A coil spring pushes a robot's front idler forward to keep its track taut. This part backs the spring, guides it and stops the idler giving way too far.

Datum: the spring's front end; distances run astern along its axis.
- Spring: 20 mm inside, 28 outside, 68 long as fitted, 490 N.
- In front of it, on the idler's slide: a washer 2.5 mm thick with a 10.5 mm bore, then a lug 25.4 mm thick with an 11 mm bore.
- The slide moves 14 mm forward and 5 mm astern, then must meet a solid stop. Guidance in the lug may not be lost.
- Behind: an M12 adjusting screw whose end reaches forward to 54 mm.
- Stop load: 2.8 kN, from peak drive pull in both runs of track.
- Mud and water; 400 a year.

One stepped bar does all three jobs. The rear head, 30 mm across and 6 mm thick, backs the 28 mm spring. Ahead of it a 19 mm shank runs inside the coils with 1 mm of clearance on diameter and keeps them from bowing.

The shank ends 5 mm behind the washer. When the slide has moved that far astern, washer and shoulder meet on about 168 mm². At 2.8 kN that is 17 MPa.

A 10 mm nose carries on through washer and lug to 28 mm ahead of the datum. With the slide 14 mm forward, 11.5 mm of it is still inside the lug.

The head has a blind M12 thread, 22 mm deep over a 26 mm drilling, for the screw's 20 mm of engagement. The shank leaves a 3.5 mm wall round it. I use 304 stainless because the sliding nose can't keep a paint film and works in wet mud. It is turned from 30 mm bar.

The part in FreeCAD (millimetres):

```python
"""Plunger."""

import FreeCAD as App
import Part
from FreeCAD import Vector

SLIDER_RANGE = (-5, 14)
TENSION_L = 68
TAP_DRILLS = {6: 5, 10: 8.5, 12: 10.2}
PLUNGER_THREAD = (22, 26)
PLUNGER = [(0, -28), (10, -28, 1), (10, -SLIDER_RANGE[0]), (19, -SLIDER_RANGE[0], 0.5), (19, TENSION_L), (30, TENSION_L), (30, TENSION_L + 6, 1), (0, TENSION_L + 6)]


def chamfered(corners):
    """A turned piece's corners as points (radius, 0, z), each chamfer as two."""
    points, out = [Vector(c[0] / 2, 0, c[1]) for c in corners], []
    for k, (corner, point) in enumerate(zip(corners, points)):
        near = (points[k - 1], points[(k + 1) % len(points)])
        out += [point + (other - point).normalize() * corner[2] for other in near] if len(corner) > 2 else [point]
    return out


def half_section(corners):
    points = chamfered(corners)
    return Part.Face(Part.makePolygon(points + points[:1]))


corners = PLUNGER
size = 12
depths = PLUNGER_THREAD

part = half_section(corners).revolve(Vector(0, 0, 0), Vector(0, 0, 1), 360)
top = Vector(0, 0, corners[-1][1])
down = Vector(0, 0, -1)
part = part.cut(Part.makeCylinder(size / 2, depths[0], top, down))
part = part.cut(Part.makeCylinder(TAP_DRILLS[size] / 2, depths[1], top, down))

result = part.removeSplitter()
Part.show(result)
```
